On the back of a training robot's base, a small circuit board with a lithium cell needs a cover that trainees take off to change the cell. The board stands outside a flat 4 mm steel plate with two M3 threads 92 mm apart for the cover; take the point midway between them as datum. The board is 74 × 30 mm, centred 5 mm above the datum, and with its cell holder it needs 27 mm of height off the plate. Its lead comes through a grommet, 11 mm across, 17 mm below the datum. An air fitting with a hexagon 12 mm across flats is screwed into the plate 31 mm below the datum and 47 mm to its right, seen from outside. The place is indoors and dusty, the cover carries no load, and 300 are needed a year.

The cover must clear the board, take in the grommet, and survive being taken off often. I mould it in ABS as one open box, 104 × 50 × 32 mm, with 2.5 mm walls. That leaves 29.5 mm of height inside for the 27 needed, and the lower wall just touches the grommet's rubber lip.

All sides have 1 degree of draft so that the box leaves a simple two-part mould. The upright corners are rounded by 15 mm and the top edge by 3.5.

The air fitting sets the size of the upright corners. With corners of only 6 mm, the cover's edge would pass 6 mm from the fitting's centre, while the hexagon reaches 6.9 mm at its corners and may stop at any angle when tight, so the two could overlap by 0.9 mm and the cover then wouldn't sit flat. Rounding them by 15 mm outside and 12.5 inside clears the hexagon by 1.3 mm and still clears the board.

Both screws stand in posts that run down to the plate and merge with the end walls. Their wells are 29.5 mm deep, so the heads clamp only 2.5 mm of plastic close to the plate. A short M3 × 6 then still reaches 3.5 mm into the steel, and tightening it can't bow the roof.

CAD program (build123d, mm):

```python
"""Battery cover."""

import math
from collections import namedtuple
from build123d import *

Z = Vector(0, 0, 1)
MOULD_DRAFT = 1
PITCH = {3: 0.5, 4: 0.7, 5: 0.8, 6: 1, 10: 1, 32: 1.5, 50: 1, 70: 1}  # from M10 up these are fine threads
CLEAR = {3: 3.4, 4: 4.5, 5: 5.5, 6: 6.6}
COUNTERBORE = {3: 6, 4: 8, 5: 10, 6: 11}
COVER_WALL = 2.5
BATTERY_COVER = (104, 50, 32)
BATTERY_COVER_SCREWS = 92


def rod(r, start, way, length, taper=0):
    """A cylinder from start along way, which narrows by the angle taper."""
    plane = Plane(start, z_dir=way)
    return Solid.make_cone(r, r - length * math.tan(math.radians(taper)), length, plane) if taper else Solid.make_cylinder(r, length, plane)


Holes = namedtuple("Holes", "kind spots way d depth m sink wide", defaults=(0, 0, 0))


def passing(m, spots, way, depth, sink=0, wide=0):
    return Holes("drill", spots, way, CLEAR[m], depth, m, sink, wide or COUNTERBORE[m])


def drilled_depth(holes):
    """A blind thread or reamed hole is drilled deeper than it is cut."""
    return holes.depth + {"tap": 2 * PITCH.get(holes.m, 0), "ream": 1, "ream in a jig": 0.5}.get(holes.kind, 0)


def core_size(holes):
    return {"tap": holes.d - PITCH.get(holes.m, 0), "ream": round(holes.d - 0.2, 1)}.get(holes.kind.split()[0], holes.d)


def drill(*table):
    """Cuts the holes of a table out of the part that is being built."""
    for holes in table:
        r, core, deep = holes.d / 2, core_size(holes) / 2, drilled_depth(holes)
        mouth = [(holes.wide / 2, 0), (holes.wide / 2, -holes.sink), (r, -holes.sink)] if holes.sink else [(r, 0)]
        end = [(core, -holes.depth), (core, -deep), (0, -deep - core * math.tan(math.radians(20)))] if deep > holes.depth else [(0, -deep)]
        outline = Wire.make_polygon([(a, 0, b) for a, b in [(0, 0), *mouth, (r, -holes.depth), *end]])
        with Locations(*[Plane(spot, z_dir=holes.way) for spot in holes.spots]):
            add(Solid.revolve(Face(outline), 360, Axis.Z), mode=Mode.SUBTRACT)


def screw_wells(*table):
    """The counterbores of a moulded piece, with draft."""
    return [rod(h.wide / 2, Vector(spot) - h.way * h.sink, h.way, h.sink, -0.7 * MOULD_DRAFT) for h in table for spot in h.spots]


def cut(*solids):
    add(list(solids), mode=Mode.SUBTRACT)


BATTERY_COVER_HOLES = passing(3, [(way * BATTERY_COVER_SCREWS / 2, 0, BATTERY_COVER[2]) for way in (-1, 1)], Z, BATTERY_COVER[2], BATTERY_COVER[2] - COVER_WALL)


def battery_cover_body(inset=0):
    length, width, height = BATTERY_COVER
    with BuildPart() as cover:
        with BuildSketch():
            RectangleRounded(length - 2 * inset, width - 2 * inset, 15 - inset)  # the lower right corner clears the air fitting's hexagon
        extrude(amount=height - inset, taper=MOULD_DRAFT)
        fillet(cover.faces().sort_by(Axis.Z)[-1].edges(), 3.5 - inset)
    return cover.part


def battery_cover_posts():
    return [rod(4.5, (x, y, 0), Z, z, -MOULD_DRAFT) for x, y, z in BATTERY_COVER_HOLES.spots]


def moulded_cover(outside, room, posts, *holes):
    """A shell whose screw posts reach from its roof to the plate."""
    with BuildPart() as cover:
        add(outside)
        cut(room - posts, *screw_wells(*holes))
        drill(*[h._replace(sink=0) for h in holes])
    return cover.part


result = moulded_cover(battery_cover_body(), battery_cover_body(COVER_WALL), battery_cover_posts(), BATTERY_COVER_HOLES)
```
